Needed: the rear bodywork of a toy coupe whose roof and doors move away when it turns into a robot. 300,000 a year. In mm, x from the middle, y rearward from the rear axle, z above the road.

- Floor below: screw wells at (±22, −18) and (±16.5, 7.5), seat z 19.5, recess 4.5 wide and 1 deep, for 2.2 × 8 screws. Its bumper meets the tail at z 19.5.
- Wheels: 23 diameter, x 23.5 to 30.
- Axle: 2.5 diameter, z 11.5. A child's press puts 10 N upward beside each wheel.
- Motor top at z 20.5; must not lift.
- Roof deck, 30 wide, swings up out of the body about (y −17.1, z 31.5); its rear edge lies at y −8.8, top at z 36.1, and dips into the body as the front rises.
- Door edges run from (y −43.6, z 0) to (−33.6, 28). Each door has a hook at z 9 to 14 that needs something to hold behind, inner edge near x 24.
- Spoiler: two 2.6 pegs, 3.4 long, at (±8, 11.7), shoulder z 34.4.

A domed skin with flares, scoops and wheel arches is a job for moulded ABS, here with 1.4 walls. The flanks are undercut in the main draw, so a slide on each side forms them.

The arches have a radius of 13, which leaves 1.5 round the tyres. The top is open 30.6 wide back to y −7.8, so the shut roof deck has 0.3 at each side and 1 behind. As it swings, its rear edge moves back on a radius of 9.5 and passes the lower edge of the skin with about 0.3.

Along each door seam a flange turns inward. It stiffens the free edge, and the door's hook lies behind its inner edge.

Everything inside hangs from the skin and draws downward. Four 4.4 bosses enter the floor's wells. Two ribs end at z 20.5 and hold the motor down. Beside each wheel a ribbed half bearing of 2.9 bore closes over the axle and passes the 10 N press into the shell. The spoiler's pegs get 2.65 sockets.

Louvres, fuel caps and two engine covers are for looks. Solid covers would be up to 2.7 thick where the skin is 1.4, so they would show sink marks and slow the moulding. Each is therefore cored from below, up to 1.3 deep, which leaves 1.4 above the core.

The part in CadQuery (millimetres):

```python
"""Rear shell."""

import math
import cadquery as cq

WALL = 1.4
DRAFT = 1
GAP = 0.3  # between panels that move
PLAY = 0.2  # in a running fit
PIVOT_PLAY = 0.1  # the half bearings end this far above the axle's middle
JOURNAL_D = 2.5
BOND = 0.05  # play of a peg that is cemented in, or only locates
PILOT_D = 1.7
BOSS_D = 4.4
WHEEL_D = 23
AXLE_Z = WHEEL_D / 2
RECESS = 0.5
BELT_Z = 28
DECK_HALF_W = 15
DOOR_SEAM = [(-43.3, 0), (-33.3, BELT_Z), (-26.7, 40)]  # from the sill to the top of the pillar
GLAZING = 0.2
SCOOP_X, SCOOP_W = 10.4, 6.4
SILL_Z = 4.6
DECK_HEIGHT, DECK_FALL = 35.3, 0.08
SHELL_NET = [
    [(28.5, -48, 0), (28.3, -31, 0), (29.2, -15, 0), (30.2, 0, 0), (29.3, 12, 0), (25.5, 20.3, 0), (13, 21.6, 0), (0, 22, 0)],
    [(28.2, -48, 12), (28, -31, 12), (28.9, -15, 12), (29.9, 0, 12), (29, 12, 12), (25.2, 20, 12), (13, 21.3, 12), (0, 21.7, 12)],
    [(28, -48, 22), (27.8, -31, 22), (28.5, -15, 22), (29.6, 0, 23), (28.7, 12, 23), (24.9, 19.7, 23), (13, 21, 23), (0, 21.4, 23)],
    [(25, -48, 28.5), (25, -31, 28.5), (26.3, -15, 29.5), (27.4, 0, 30), (26.2, 11.5, 29.3), (22.6, 18.8, 28.7), (12, 20.3, 28.7), (0, 20.7, 28.7)],
    [(20.3, -48, 36.4), (20.3, -31, 35.6), (21.3, -15, 34.8), (22.3, 0, 34.2), (21.4, 10.5, 33.2), (18.8, 16.5, 32.6), (10, 17.8, 32.6), (0, 18.1, 32.6)],
]
SHELL_DECK_LINES = [
    [(16, -48), (16, -31), (16.2, -15), (16.5, 0), (16, 9), (14, 13.6), (8, 14.4), (0, 14.6)],
    [(11, -48), (11, -31), (11, -15), (11, -1), (10.8, 6), (9.5, 9), (5, 9.6), (0, 9.8)],
]
SHELL_OPENING_Y = -7.8
REAR_ARCH_R, REAR_FLARE_R, REAR_FLARE_PROUD = 13, 15.2, 0.45
TAIL_SEAM_Z = 19.5
SHELL_SILL = [(-50, SILL_Z), (-36, SILL_Z), (-10, 6.6)]
JAMB = [(24.2, 8.5), (23.4, 22, 12), (21, 28), (19.4, 32), (19, 37), (30, 37), (30, 8.5)]  # the flange behind each door
SILL_STRIP = [(-46, 2), (-10, 2), (-13, 10), (-46, 7)]
SIDE_SCOOP = [(-44, 12), (-29, 13.6, 14), (-19.6, 22.5, 7), (-21.5, 27.6, 3), (-40, 27.9)]
FUEL_CAP, FUEL_CAP_D = (-24.9, 32.6), 5.4
ENGINE_COVER = [(-7.3, 35), (-7, 37.2), (4.5, 35.7), (5, 34)]
ENGINE_CORE = [(-6.1, 33), (-5.8, 35.63), (3.4, 34.43), (3.9, 33)]  # the hollow under each cover; it leaves a wall's thickness above
LOUVRES, LOUVRE_PITCH, LOUVRE_W = 4, 2.6, 11
SHELL_SCREWS, SHELL_SCREW_Z = [(22, -18), (16.5, 7.5)], 19.5
MOTOR_RIB_X, MOTOR_RIB_Y = 5, (-7, 6)
BEARING_X, BEARING_W, BEARING_WEB = (21.6, 22.85), 6, 3  # floor and shell close round the axle beside each wheel
PYLON = (8, 11.7)
PYLON_Z = 34.4
PYLON_PEG_D = 2.6
CASE_R = 9


def spot(axis, u, v, w):
    """The point (u, v) of an outline, at w along the axis."""
    return cq.Vector(*{"x": (w, u, v), "y": (u, w, v), "z": (u, v, w)}[axis])


def whole(half):
    """A symmetric outline from its half at +x."""
    return [*half, *[(-p[0], *p[1:]) for p in reversed(half) if p[0]]]


def oblong(u0, u1, v0, v1, radius=0):
    return [(u0, v0, radius), (u1, v0, radius), (u1, v1, radius), (u0, v1, radius)]


def inset(corners, by):
    """The outline drawn in all round."""
    points = [cq.Vector(p[0], p[1], 0) for p in corners]
    way = math.copysign(1, sum(a.cross(b).z for a, b in zip(points, points[1:] + points[:1])))
    out = []
    for k, (p, corner) in enumerate(zip(points, corners)):
        a, b = (p - points[k - 1]).normalized(), (points[(k + 1) % len(points)] - p).normalized()
        q = p + cq.Vector(0, 0, way).cross(a + b) * (by / (1 + a.dot(b)))
        radius = corner[2] if len(corner) > 2 else 0
        out.append((q.x, q.y, radius and max(radius - by * math.copysign(1, way * a.cross(b).z), 0.1)))
    return out


def outline(axis, corners, at):
    """The wire of an outline, with its corner radii. at: its place on the axis."""
    points, bends = [cq.Vector(p[0], p[1], 0) for p in corners], []
    for k, (p, corner) in enumerate(zip(points, corners)):
        a, b = points[k - 1] - p, points[(k + 1) % len(points)] - p
        if len(corner) < 3 or not corner[2]:
            bends.append([p])
            continue
        half = a.getAngle(b) / 2
        run = min(corner[2] / math.tan(half), 0.49 * a.Length, 0.49 * b.Length)
        a, b = a.normalized(), b.normalized()
        bends.append([p + a * run, p + (a + b).normalized() * (run * (1 - math.sin(half)) / math.cos(half)), p + b * run])
    bends = [[spot(axis, p.x, p.y, at) for p in bend] for bend in bends]
    edges = []
    for bend, following in zip(bends, bends[1:] + bends[:1]):
        if len(bend) > 1:
            edges.append(cq.Edge.makeThreePointArc(*bend))
        edges.append(cq.Edge.makeLine(bend[-1], following[0]))
    return cq.Wire.assembleEdges(edges)


def prism(axis, corners, start, end, draft=0):
    """An outline extruded from start to end; with draft it narrows toward the end."""
    if not draft:
        return cq.Solid.extrudeLinear(outline(axis, corners, start), [], spot(axis, 0, 0, end - start))
    narrow = inset(corners, abs(end - start) * math.tan(math.radians(draft)))
    return cq.Solid.makeLoft([outline(axis, corners, start), outline(axis, narrow, end)], True)


def rod(axis, centre, d, start, end, draft=0):
    """A round boss or hole, d across at its start; with draft it narrows toward the end."""
    base, way, length = spot(axis, *centre, start), spot(axis, 0, 0, end - start), abs(end - start)
    if draft:
        return cq.Solid.makeCone(d / 2, d / 2 - length * math.tan(math.radians(draft)), length, base, way)
    return cq.Solid.makeCylinder(d / 2, length, base, way)


def slab(x0, x1, y0, y1, z0, z1):
    return prism("z", oblong(x0, x1, y0, y1), z0, z1)


def group(*shapes):
    """The shapes together on one stack."""
    return cq.Workplane("XY").newObject(shapes)


def pair(*shapes):
    """The shapes and their mirror images on the other side."""
    return group(*shapes, *(s.mirror("YZ") for s in shapes))


def faired(points):
    """Points of the cubic B-spline that these control, two to a span."""
    p = [points[0] * 2 - points[1], *points, points[-1] * 2 - points[-2]]
    spans = [((a + b * 4 + c) * (1 / 6), (a + b * 23 + c * 23 + d) * (1 / 48)) for a, b, c, d in zip(p, p[1:], p[2:], p[3:])]
    return [q for span in spans for q in span] + [points[-1]]


def skin(net, depth, lid):
    """The solid under a smooth body surface, lofted upward through the rows of its net, depth below that surface.
    lid: the inward normal of the last row, which is a face of the body."""
    grid = list(zip(*(faired(list(column)) for column in zip(*map(faired, net)))))
    along, rows, columns = cq.Vector(0, 0, 1), len(grid), len(grid[0])

    def square(i, j):
        up = grid[min(i + 1, rows - 1)][j] - grid[max(i - 1, 0)][j]
        return up.cross(grid[i][min(j + 1, columns - 1)] - grid[i][max(j - 1, 0)]).normalized()

    middle = grid[rows // 2]
    inward = math.copysign(1, square(rows // 2, columns // 2).dot(middle[0] + middle[-1] - middle[columns // 2] * 2))
    sections = []
    for i, row in enumerate(grid):
        normals = [square(i, j) * inward for j in range(columns)]
        if i == 0:
            normals = [n - along * n.dot(along) for n in normals]
        elif i == rows - 1:
            normals = [lid] * columns
        points = [p + n * depth for p, n in zip(row, normals)]
        curve = cq.Edge.makeSpline(points, parameters=list(range(columns)))
        sections.append(cq.Wire.assembleEdges([curve, cq.Edge.makeLine(points[-1], points[0])]))
    return cq.Solid.makeLoft(sections)


def shell_skin(depth):
    rows = SHELL_NET + [[(x, y, DECK_HEIGHT - DECK_FALL * y) for x, y in line] for line in SHELL_DECK_LINES]
    return skin([[cq.Vector(*p) for p in whole(row)] for row in rows], depth, cq.Vector(0, -DECK_FALL, -1).normalized())


def before_seam(shift):
    """All that lies ahead of the seam between door and rear shell, which is moved back by shift."""
    return prism("x", [*((y + shift, z) for y, z in DOOR_SEAM), (DOOR_SEAM[-1][0] + shift, 50), (-120, 50), (-120, 0)], -40, 40)


def pilot(axis, centre, start, end):
    """The cored hole in which a screw forms its thread."""
    return rod(axis, centre, PILOT_D + 0.04, start, end, 0.6)


def deck_hump(profile, wall=0):
    """A round-backed ridge on the engine deck, along the top of a side profile; with wall, the core of one, narrower by that at each side."""
    (y0, z0), (y1, z1) = profile[1:3]
    x0, x1 = SCOOP_X - SCOOP_W / 2 + wall, SCOOP_X + SCOOP_W / 2 - wall

    def section(y, z):
        return outline("y", [(x0 - 0.6, z - 4.4), (x1 + 0.6, z - 4.4), (x1, z, 2 - wall), (x0, z, 2 - wall)], y)

    fall = (z1 - z0) / (y1 - y0)
    ridge = cq.Solid.makeLoft([section(y0 - 1, z0 - fall), section(y1 + 1, z1 + fall)], True)
    return ridge.intersect(prism("x", [*profile[:1], (y0, z0 + 0.2), (y1, z1 + 0.2), *profile[3:]], 0, 20))


def shell_trim():
    """What is cut off the rear shell's dome: doors, engine deck, wheel arches, and all below sill and tail seam."""
    below = prism("x", [*SHELL_SILL, (0, TAIL_SEAM_Z), (30, TAIL_SEAM_Z), (30, -5), (-50, -5)], -40, 40)
    arches = pair(rod("x", (0, AXLE_Z), 2 * REAR_ARCH_R, 21, 39)).vals()
    return [before_seam(0), slab(-DECK_HALF_W - GAP, DECK_HALF_W + GAP, -60, SHELL_OPENING_Y, -4, 48), *arches, below]


shell = cq.Workplane(obj=shell_skin(0))

# Flanks: arch flare, sill, air scoop and fuel cap
flare = rod("x", (0, AXLE_Z), 2 * REAR_FLARE_R, 21, 33).fuse(prism("x", SILL_STRIP, 21, 33))
cap_groove = rod("x", FUEL_CAP, FUEL_CAP_D, 17, 33).cut(rod("x", FUEL_CAP, FUEL_CAP_D - 1.1, 16, 34))
shell = (
    shell.union(pair(flare.intersect(shell_skin(-REAR_FLARE_PROUD))))
    .cut(pair(prism("x", SIDE_SCOOP, 21, 33).cut(shell_skin(RECESS))))
    .cut(pair(cap_groove.cut(shell_skin(GLAZING))))
)

# Engine deck
shell = shell.union(pair(deck_hump(ENGINE_COVER)))
louvres = []
for k in range(LOUVRES):
    y = SHELL_OPENING_Y + 2 + k * LOUVRE_PITCH
    louvres.append(prism("z", oblong(-LOUVRE_W / 2, LOUVRE_W / 2, y, y + LOUVRE_PITCH / 2, 0.4), DECK_HEIGHT - DECK_FALL * y - RECESS, 40))
jambs = pair(prism("y", JAMB, -50, -25).intersect(before_seam(WALL)))
shell = (
    shell.cut(group(*louvres))
    .cut(group(shell_skin(WALL).cut(*jambs.vals()), *shell_trim()))
    .cut(pair(deck_hump(ENGINE_CORE, WALL)))
)

# Inside: screw bosses, the ribs that hold the motor down, the upper halves of the axle's bearings, and sockets for the spoiler
bosses = [rod("z", centre, BOSS_D, SHELL_SCREW_Z, 36, -0.6) for centre in SHELL_SCREWS]
rib = prism("z", oblong(MOTOR_RIB_X - 0.5, MOTOR_RIB_X + 0.5, *MOTOR_RIB_Y), AXLE_Z + CASE_R, 36, -0.6)
(inner, outer), half = BEARING_X, BEARING_W / 2
tee = [(outer - 0.2, -half), (outer - 0.2, half), (inner, half), (inner, 0.5), (inner - BEARING_WEB, 0.5), (inner - BEARING_WEB, -0.5), (inner, -0.5), (inner, -half)]
bearing = prism("z", tee, AXLE_Z + PIVOT_PLAY, 36, -0.6).cut(rod("x", (0, AXLE_Z), JOURNAL_D + 2 * PLAY, 0, 30))
mid_wall = shell_skin(WALL / 2)
inside = [part.intersect(mid_wall) for part in (*bosses, rib, bearing)]
shell = (
    shell.union(pair(*inside, rod("z", PYLON, 2 * PYLON_PEG_D, PYLON_Z - 4, PYLON_Z, -DRAFT)))
    .cut(pair(*[pilot("z", centre, SHELL_SCREW_Z, SHELL_SCREW_Z + 11.5) for centre in SHELL_SCREWS]))
    .cut(pair(rod("z", PYLON, PYLON_PEG_D + BOND, PYLON_Z - 5, 37), rod("z", PYLON, BOSS_D - 0.4, PYLON_Z, 37)))
)

result = shell
```
